- Lies between the thumbscrew and the friction washer of a microphone's tilt joint. It must not turn, so that tilting never loosens the screw, and it ends the arm's swing.
- Datum: the tilt axis, and the plane where this part meets the washer. "In" is toward the body.
- Thumbscrew: M5 shank, 9 mm collar pressing from outside with 400 N.
- Going in: a washer 14 mm across and 1.5 mm thick, then the arm, 2.5 mm thick and 15 mm wide with a round end about the axis.
- A fixed block begins 6 mm in. It is 15 mm wide, from 8.5 mm below the axis to 10 mm above. Its top has a slot 9.3 mm wide with its floor at 8.7 mm, open upward and 5 mm long.
- The arm hangs down in mid-swing and must move at least 90 degrees each way.
- At either end the arm may press with 0.5 N·m.
- 2,000 a year.

An L does both jobs: a flat face under the screw, and a lip that reaches over the arm into the block's slot. It is 1 mm C45 steel, cut flat, bent and hardened, because the arm's edge strikes the lip's corners.

The lip is 9 mm wide, 0.15 mm free on each side of the slot. It is 11 mm long overall, so it enters the slot by 4 mm. Its underside lies 9 mm above the axis, 1.5 mm clear of the arm's round end. The arm's straight edge meets it at 105 degrees each way.

There the force has a lever of 6.7 mm about the axis: 0.5 N·m gives 75 N. Acting 3.25 mm from the plate's middle, it bends the 9 × 1 mm section to about 160 MPa, low for hardened steel.

The bend's inside radius is 1.5 mm, since this steel cracks if bent tighter. The face is 15 mm wide, like the block, and narrows to the lip with 0.4 mm root fillets. The hole is 5.3 mm.

The model, in FreeCAD:

```python
"""Lock plate."""

import math

import FreeCAD as App
import Part
from FreeCAD import Vector

BLOCK_W = 15
BLOCK_TOP = 10
BLOCK_BOTTOM = 8.5
PIVOT_HOLE = 5.3
PLATE_T, PLATE_SHOULDER, LIP_L, CORNER = 1, 7, 11, 1
LIP_W, LIP_ROOT = 9, 0.4
PLATE_R = 1.5  # the least bend radius of a steel that hardens

BEND_Z = BLOCK_TOP - PLATE_T - PLATE_R  # where the bend begins
OUTER_R = PLATE_R + PLATE_T

plate = Part.makeBox(
    PLATE_T,
    BLOCK_W,
    PLATE_SHOULDER + BLOCK_BOTTOM,
    Vector(-PLATE_T, -BLOCK_W / 2, -BLOCK_BOTTOM),
)
corners = [e for e in plate.Edges if abs(e.tangentAt(e.FirstParameter).x) > 0.99]
plate = plate.makeFillet(CORNER, corners)

neck = Part.makeBox(PLATE_T, LIP_W, BEND_Z, Vector(-PLATE_T, -LIP_W / 2, 0))
plate = plate.fuse(neck).removeSplitter()
root_mids = [Vector(-PLATE_T / 2, y, PLATE_SHOULDER) for y in (-LIP_W / 2, LIP_W / 2)]
roots = [
    e
    for e in plate.Edges
    if any((e.CenterOfMass - mid).Length < 1e-4 for mid in root_mids)
]
plate = plate.makeFillet(LIP_ROOT, roots)


def point(x, z):
    return Vector(x, -LIP_W / 2, z)


def bend_middle(radius):
    d = radius * math.sqrt(0.5)
    return point(PLATE_R - d, BEND_Z + d)


# The section of the bent strip, with inside radius PLATE_R
outer_start = point(-PLATE_T, BEND_Z)
outer_end = point(PLATE_R, BLOCK_TOP)
inner_start = point(PLATE_R, BLOCK_TOP - PLATE_T)
inner_end = point(0, BEND_Z)
lip_top = point(LIP_L - PLATE_T, BLOCK_TOP)
lip_under = point(LIP_L - PLATE_T, BLOCK_TOP - PLATE_T)
foot_back = point(-PLATE_T, -BLOCK_BOTTOM)
foot_front = point(0, -BLOCK_BOTTOM)

section = Part.Wire(
    [
        Part.LineSegment(foot_back, outer_start).toShape(),
        Part.Arc(outer_start, bend_middle(OUTER_R), outer_end).toShape(),
        Part.LineSegment(outer_end, lip_top).toShape(),
        Part.LineSegment(lip_top, lip_under).toShape(),
        Part.LineSegment(lip_under, inner_start).toShape(),
        Part.Arc(inner_start, bend_middle(PLATE_R), inner_end).toShape(),
        Part.LineSegment(inner_end, foot_front).toShape(),
        Part.LineSegment(foot_front, foot_back).toShape(),
    ]
)
strip = Part.Face(section).extrude(Vector(0, LIP_W, 0))

pivot = Part.makeCylinder(
    PIVOT_HOLE / 2, 4 * PLATE_T, Vector(-2 * PLATE_T, 0, 0), Vector(1, 0, 0)
)

result = plate.fuse(strip).cut(pivot).removeSplitter()
Part.show(result)
```
